This piece carries a robot joint's torque from its output bearing into the next link.

- Datum: the joint housing's end face, z = 0; the joint lies toward +z.
- Bearing inner ring: turns; 82 mm outside, face at z = −3, twelve M6 threads on a 64 mm circle from 0°.
- Fixed housing and outer ring: end at z = 0 and must not be touched.
- Next link: socket 108 H7, floor at z = −14. Up to twenty M5 radial screws come in at z = −6.9, from 9° in steps of 18°. Its slot takes a 4 mm dowel at radius 49.5, 180°, standing 3.5 proud.
- Cable tube: 20 mm, with a collar 24 × 2 whose outer face lies at z = −14; bonded in.
- O-ring 29 × 1.5 against the bearing ring keeps grease in.
- A 4 mm gauge pin must pass to the housing at radius 50, 0°.
- Torque: 560 N m in an emergency stop.
- 1,800 a year.

The torque enters through twelve M6 screws: 560 / 0.032 / 12 = 1,460 N each, or 9.7 kN of clamp at a friction of 0.15. That asks for class 10.9 screws. Tightened to about 14 kN, such a screw presses 44 mm² under its head with some 320 MPa, too much for 6061, so the flange is 7075-T6.

Nearly every face is round, so it is turned, then drilled. The spigot is 107.98 h7. With so little play, the radial screws can press the socket onto it. Their threads are 11.5 mm deep and stop short of the M6 counterbores.

An 82 mm recess centres the flange on the bearing ring, and a 32 mm rebate holds the O-ring. The rim ends 0.4 mm short of the housing, so it turns free. The M6 heads sit in counterbores 6.5 mm deep, below the spigot's end.

The part in CadQuery (millimetres):

```python
"""Arm output flange."""

import cadquery as cq

SEAM_FIT = 0.02  # least play of a seam's h7 spigot in its H7 socket: so little that the radial screws press the wall onto it
SLIDE = 0.02  # play of a bought ring in its H7 bore, or on its seat
LEAD = 0.5  # lead-in chamfer
PITCH = {2: 0.4, 2.5: 0.45, 3: 0.5, 4: 0.7, 5: 0.8, 6: 1, 8: 1.25, 10: 1.5, 12: 1.75, 20: 1.5}
CLEAR = {2: 2.4, 2.5: 2.9, 3: 3.4, 4: 4.5, 5: 5.5, 6: 6.6, 8: 9, 12: 13.5}
COUNTERBORE = {3: 6, 4: 8, 5: 9.5, 6: 11, 8: 15}
ARM, WRIST = SIZES = 0, 1
GAP = 1  # between the two pieces of a seam
SOCKET = (108, 74)
SOCKET_DEPTH = (13, 10)
SEAM_SCREW = (5, 3)
SEAM_SCREWS = (20, 12)
SEAM_SCREW_AT = (6.9, 6)
SEAM_THREAD = (11.5, 7)
SEAM_PIN = (4, 3)
SEAM_PIN_LENGTH = (10, 8)
SEAM_PIN_AT = (49.5, 33.5)
SEAM_PIN_PROUD = (3.5, 2.5)
ROLLER_RACE = (82, 49)
ROLLER_PROUD = (3, 2.5)
OUTPUT_SCREW = (6, 4)
OUTPUT_CIRCLE = (64, 40)
OUTPUT_SCREWS = (12, 8)
FLANGE_LIP = 0.4  # the output flange stops this short of the housing
GEAR_CIRCLE = (100, 62)
ZERO_PIN = (4, 3)
CORD, CORD_ROOM, OUTPUT_O_RING = 1.5, 1.2, (29, 19)  # O-rings, the depth of their rebates, and the one under the output flange
TUBE = (20, 12)
TUBE_COLLAR = 2


def both(level):
    return tuple(level(j) for j in SIZES)


Z_SPIGOT = both(lambda j: -GAP - SOCKET_DEPTH[j])


def half_section(*corners):
    """The half section of a round piece through (diameter, z) corners; a third number chamfers that corner."""
    flat = [cq.Vector(c[0] / 2, c[1]) for c in corners]
    points = []
    for k, corner in enumerate(corners):
        sides = (flat[k - 1], flat[(k + 1) % len(flat)]) if len(corner) > 2 else ()
        points += [flat[k] + (side - flat[k]).normalized() * corner[2] for side in sides] or [flat[k]]
    return cq.Workplane("XZ").polyline([(p.x, p.y) for p in points]).close()


def seam_pin_depth(j):
    return SEAM_PIN_LENGTH[j] - SEAM_PIN_PROUD[j]


def drilled(thread, depth):
    """How deep the tap drill goes under a blind thread."""
    return depth + 2 * PITCH[thread]


def tapped(plane, thread, depth):
    """A blind tapped hole, down from the plane."""
    drill = plane.circle((thread - PITCH[thread]) / 2).extrude(-drilled(thread, depth))
    return plane.circle(thread / 2).extrude(-depth).union(drill)


def output_head_seat(j):
    return Z_SPIGOT[j] + OUTPUT_SCREW[j] + 0.5


j = ARM

spigot, register, collar = SOCKET[j] - SEAM_FIT, ROLLER_RACE[j] + SLIDE, TUBE[j] + 2 * TUBE_COLLAR + 0.4
rebate, floor = OUTPUT_O_RING[j] + 2 * CORD, -ROLLER_PROUD[j] - CORD_ROOM
flange = half_section(
    (collar, Z_SPIGOT[j]), (spigot, Z_SPIGOT[j], LEAD), (spigot, -FLANGE_LIP), (register, -FLANGE_LIP, LEAD),
    (register, -ROLLER_PROUD[j]), (rebate, -ROLLER_PROUD[j]), (rebate, floor), (TUBE[j], floor),
    (TUBE[j], Z_SPIGOT[j] + TUBE_COLLAR, LEAD), (collar, Z_SPIGOT[j] + TUBE_COLLAR),
).revolve(360, (0, 0, 0), (0, 1, 0))
flange = (
    flange.faces("<Z").workplane(origin=(0, 0, 0))
    .polarArray(OUTPUT_CIRCLE[j] / 2, 0, 360, OUTPUT_SCREWS[j])
    .cboreHole(CLEAR[OUTPUT_SCREW[j]], COUNTERBORE[OUTPUT_SCREW[j]], output_head_seat(j) - Z_SPIGOT[j], SOCKET_DEPTH[j])
)

# A gauge pin through the output flange into the housing holds the joint while its encoder's zero is stored.
flange = flange.faces(">Z").workplane(origin=(0, 0, 0)).pushPoints([(GEAR_CIRCLE[j] / 2, 0)]).hole(ZERO_PIN[j])

# The spigot half of a seam: radial threads and the dowel's hole.
thread = tapped(cq.Workplane("YZ", origin=(SOCKET[j] / 2, 0, -SEAM_SCREW_AT[j])), SEAM_SCREW[j], SEAM_THREAD[j])
for k in range(SEAM_SCREWS[j]):
    flange = flange.cut(thread.rotate((0, 0, 0), (0, 0, 1), (k + 0.5) * 360 / SEAM_SCREWS[j]))
flange = flange.cut(
    cq.Workplane("XY", origin=(-SEAM_PIN_AT[j], 0, Z_SPIGOT[j])).circle(SEAM_PIN[j] / 2).extrude(seam_pin_depth(j))
)

result = flange
```
